Design the end piece that joins a tubular cross shaft to a solid stub in a swinging-arm drive. The tube is 70 mm outside and 62 mm inside, and the joint is permanent. The stub is 30 mm in diameter and starts at the tube's end face; its key, 8 by 7 by 63 mm, is centred 35 mm outward from that face. The drive passes 120 N m and reverses with every swing, about 900 times an hour; if the chain on the other side breaks, it is 240 N m. People may reach the turning shaft during service, so nothing may stick out. With two in each machine, the yearly need is 80.

I turn it from S355 bar, which welds well to the tube. A spigot 61.7 mm in diameter and 8 mm long centres it in the tube's bore. Behind it the body steps up to 80 mm, 5 mm above the tube all round, which is the shelf for a 5 mm fillet weld.

The body is 70 mm long, so it covers the whole key. At 240 N m the key's flank carries 240 / 0.015 = 16 kN on 55 × 3 mm, or 97 MPa, and half that in normal running. The keyway is broached through from end to end. Reversing torque would work a plain key loose, so an M8 set screw presses on the key at mid-length. Its hole is 22 mm deep, and a 20 mm screw sits below the surface. That keeps the outside smooth. Pressing with some 6 kN, the screw holds only about 6000 × 0.15 × 0.03 = 27 N m by friction, so the stub is also glued into the bore with retaining compound. It fills the play, which would otherwise fret at every reversal.

The model, in CadQuery:

```python
"""Shaft coupling."""

import cadquery as cq

KEYS = {25: (8, 7, 4), 30: (8, 7, 4), 50: (14, 9, 5.5)}  # DIN 6885: width, height, depth in the shaft
LEAD = 1  # chamfer on the outer ends; the bore gets half of it
SHAFT_D = 30
TUBE_D = 70
TUBE_WALL = 4
COUPLING_D = 80
COUPLING_L = 70
SPIGOT_L = 8


def key_top(d):
    return d / 2 - KEYS[d][2] + KEYS[d][1]


def keyway(d, start, end):
    """A broached keyway toward +X in a bore along Z."""
    return (
        cq.Workplane("XY", origin=(0, 0, start))
        .box(key_top(d) + 0.3, KEYS[d][0], end - start, centered=(False, True, False))
    )


spigot_r = (TUBE_D - 2 * TUBE_WALL - 0.3) / 2
coupling_r = COUPLING_D / 2
bore_r = SHAFT_D / 2

coupling = (
    cq.Workplane("XZ")
    .polyline([
        (spigot_r - LEAD, -SPIGOT_L),
        (spigot_r, -SPIGOT_L + LEAD),
        (spigot_r, 0),
        (coupling_r, 0),
        (coupling_r, COUPLING_L - LEAD),
        (coupling_r - LEAD, COUPLING_L),
        (bore_r + LEAD / 2, COUPLING_L),
        (bore_r, COUPLING_L - LEAD / 2),
        (bore_r, -SPIGOT_L + LEAD / 2),
        (bore_r + LEAD / 2, -SPIGOT_L),
    ])
    .close()
    .revolve(360, (0, 0, 0), (0, 1, 0))
)
coupling = coupling.cut(keyway(SHAFT_D, -SPIGOT_L, COUPLING_L))

screw_hole = (
    cq.Workplane("YZ", origin=(coupling_r, 0, COUPLING_L / 2))
    .circle(8 / 2)
    .extrude(-(coupling_r - key_top(SHAFT_D)))
)
coupling = coupling.cut(screw_hole)

result = coupling
```
